The last gear of a servo turns the horn's shaft above it and an angle sensor below it. Heights are from the ball bearing's lower face.
- Bearing: 6 mm bore, 2.5 wide; the gear must pass an upward pull into its inner ring.
- Plain bush: 3 mm bore, from -9.55 to -6.55.
- Driving pinion: 8 teeth, module 0.3, 25°, shift 0.3, 3.12 mm outside, 6.45 mm away, teeth from -4.15 to -0.3. Ratio 4.375:1.
- Thrust collar for a push: 5.2 mm across, top at -3.9.
- Horn shaft: straight-knurled pressed seat 3.53 mm from -2.0 to 0.85, then a 3.99 mm pilot up to 3.75.
- Sensor sleeve: D-hole of 2.94 mm, 2.33 across the flat, from -11.5 to -9.8.
- End stops: they meet a 1.5 mm pin at 3.5 mm radius, between -5.9 and -4.1. Sensor and stops must share one middle.

Torque reaches 0.52 N m. Grease, no water; 100,000 a year.

Wheel, bearing journal and lower stub are one piece of free-cutting brass. Journal and stub are turned in one chucking, so the two bearing seats stay in line; the teeth are hobbed afterwards.

The ratio gives 35 teeth, and a 3.7 mm face uses almost all the height above the thrust collar. The tooth force is 0.52 / 0.00525 = 99 N. I estimate 300 MPa at the tooth roots against a yield of 310, so a knock on the horn has little margin and needs a test.

The 5.99 mm journal ends at a 6.6 mm shoulder, which pushes on the bearing's inner ring under a pull. The stub is 2.97 mm, for 0.03 mm of play in the bush.

The bore has two steps: 3.5 mm grips the horn shaft's seat, and 4 mm lets its pilot slide.

The stop pin's hole is 2.2 mm deep and stays about 0.5 mm inside the tooth roots. The sensor's flat faces the same way and is cut in the same set-up, which fixes the common middle.

CAD program (CadQuery, mm):

```python
"""Output gear. Last wheel, in one piece with the journal for the ball bearing above and the stub for the bush below.
z = 0 is the wheel's underside, 3.8 mm below the ball bearing's lower face; wheel_z, bearing_z, journal_top and stub_z count from the servo's underside."""

from math import acos, cos, degrees, radians, sin, tan
import cadquery as cq

lead_in, entry = 0.1, 0.3  # chamfers: where the wall is thin, and where a part must find its way
stages = {1: (7, 30, 0.53, -0.7, 2.89, 9.24, 5.5, 0.6, 0.02), 2: (7, 27, 0.53, -1, 2.89, 8.11, 4.95, 1.2, 0.02),
          3: (8, 32, 0.3, -0.9, 3.12, 9.58, 5.8, 1.4, 0.02), 4: (8, 35, 0.3, -0.3, 3.12, 10.96, 6.45, 3.7, 0.01)}
module, pressure_angle = 0.3, 25
wheel_teeth, wheel_shift, wheel_od, face_w, backlash = ({k: stage[i] for k, stage in stages.items()} for i in (1, 3, 5, 7, 8))
pin_tight = 0.015
wheel_z = {1: 18.05, 2: 22.2, 3: 20.45, 4: 22.2}
bearing_z = 26
journal_d, journal_top, shoulder_d = 5.99, 29.75, 6.6
hub_bore = 3.5
hub_l = 5.85
pilot_bore = 4
pilot_l = 3
reamer_stock, reamer_room, drill_point = 0.2, 0.5, 118
bush_bore = 3
stub_d, stub_z, stub_flat, stub_flat_l = bush_bore - 0.03, 14.7, 2.4, 1.7
stop_d = 1.5
stop_r = 3.5
stop_depth = 2.2


def polar(r, angle):
    return r * cos(radians(angle)), r * sin(radians(angle))


def tooth_points(teeth, x, outside_d, thinning):
    """Radius and half angle of a tooth at its root, and at the start, middle and tip of its involute; x is the profile shift."""
    alpha, pitch_r = radians(pressure_angle), module * teeth / 2
    base_r, root_r = pitch_r * cos(alpha), pitch_r - (1.25 - x) * module
    at_base = degrees((module * (radians(90) + 2 * x * tan(alpha)) - thinning) / (2 * pitch_r) + tan(alpha) - alpha)
    start_r = max(base_r, root_r)
    radii = [start_r, 0.6 * start_r + 0.2 * outside_d, outside_d / 2]
    flank = [(r, at_base - degrees(tan(acos(base_r / r)) - acos(base_r / r))) for r in radii]
    return (root_r, flank[0][1]), flank


def gear_plan(teeth, x, outside_d, thinning):
    """An involute gear's outline, with a tooth on +X."""
    (root_r, root_half), flank = tooth_points(teeth, x, outside_d, thinning)
    (start_r, start_half), (mid_r, mid_half), (tip_r, tip_half) = flank
    pitch = 360 / teeth
    plan = cq.Workplane("XY").moveTo(*polar(root_r, -root_half))
    for middle in (k * pitch for k in range(teeth)):
        if start_r > root_r:
            plan = plan.lineTo(*polar(start_r, middle - start_half))
        plan = (
            plan.threePointArc(polar(mid_r, middle - mid_half), polar(tip_r, middle - tip_half))
            .threePointArc(polar(tip_r, middle), polar(tip_r, middle + tip_half))
            .threePointArc(polar(mid_r, middle + mid_half), polar(start_r, middle + start_half))
        )
        if start_r > root_r:
            plan = plan.lineTo(*polar(root_r, middle + root_half))
        plan = plan.threePointArc(polar(root_r, middle + pitch / 2), polar(root_r, middle + pitch - root_half))
    return plan.close()


def wheel_plan(stage):
    return gear_plan(wheel_teeth[stage], wheel_shift[stage], wheel_od[stage], backlash[stage])


def turned(profile):
    """A turned piece, from the corners (radius, z) of its half section."""
    return cq.Workplane("XZ").polyline(profile).close().revolve(360, (0, 0), (0, 1))


def point_length(drill_d):
    return drill_d / 2 / tan(radians(drill_point / 2))


def drilled(drill_d, z0, z1):
    """A blind drilled hole, at full size from z0 to z1."""
    tip = z1 + point_length(drill_d) * (1 if z1 > z0 else -1)
    return turned([(0, z0), (drill_d / 2, z0), (drill_d / 2, z1), (0, tip)])


def hub_profile():
    """Outside of the output gear above its wheel, from the journal's top down; z = 0 is the wheel's underside."""
    top, shoulder = journal_top - wheel_z[4], bearing_z - wheel_z[4]
    return [(journal_d / 2 - entry, top), (journal_d / 2, top - entry), (journal_d / 2, shoulder), (shoulder_d / 2, shoulder), (shoulder_d / 2, face_w[4])]


def stub_profile():
    """Outside of the output gear below its wheel, from the stub's end up."""
    end = stub_z - wheel_z[4]
    return [(stub_d / 2 - entry, end), (stub_d / 2, end + entry), (stub_d / 2, 0)]


top, end = journal_top - wheel_z[4], stub_z - wheel_z[4]
gear = (
    wheel_plan(4).extrude(face_w[4])
    .union(turned([(0, top), *hub_profile(), (0, face_w[4])]))
    .union(turned([(0, end), *stub_profile(), (0, 0)]))
)
gear = (
    gear.faces(">Z").workplane(origin=(0, 0, top))
    .pushPoints([(0, 0)]).hole(hub_bore, hub_l)
    .pushPoints([(0, 0)]).cskHole(pilot_bore, pilot_bore + 4 * lead_in, 90, pilot_l)
)
for bore, depth in ((pilot_bore, pilot_l), (hub_bore, hub_l)):
    gear = gear.cut(drilled(bore - reamer_stock, top, top - depth - reamer_room))
# The flat that turns the potentiometer faces the stop pin: the track's middle is the middle of the travel
gear = gear.cut(
    cq.Workplane("XY", origin=(stub_flat - stub_d / 2, 0, end))
    .box(stub_d, stub_d, stub_flat_l, centered=(False, True, False))
)
gear = gear.cut(drilled(stop_d - pin_tight, 0, stop_depth).translate((stop_r, 0, 0)))

result = gear
```
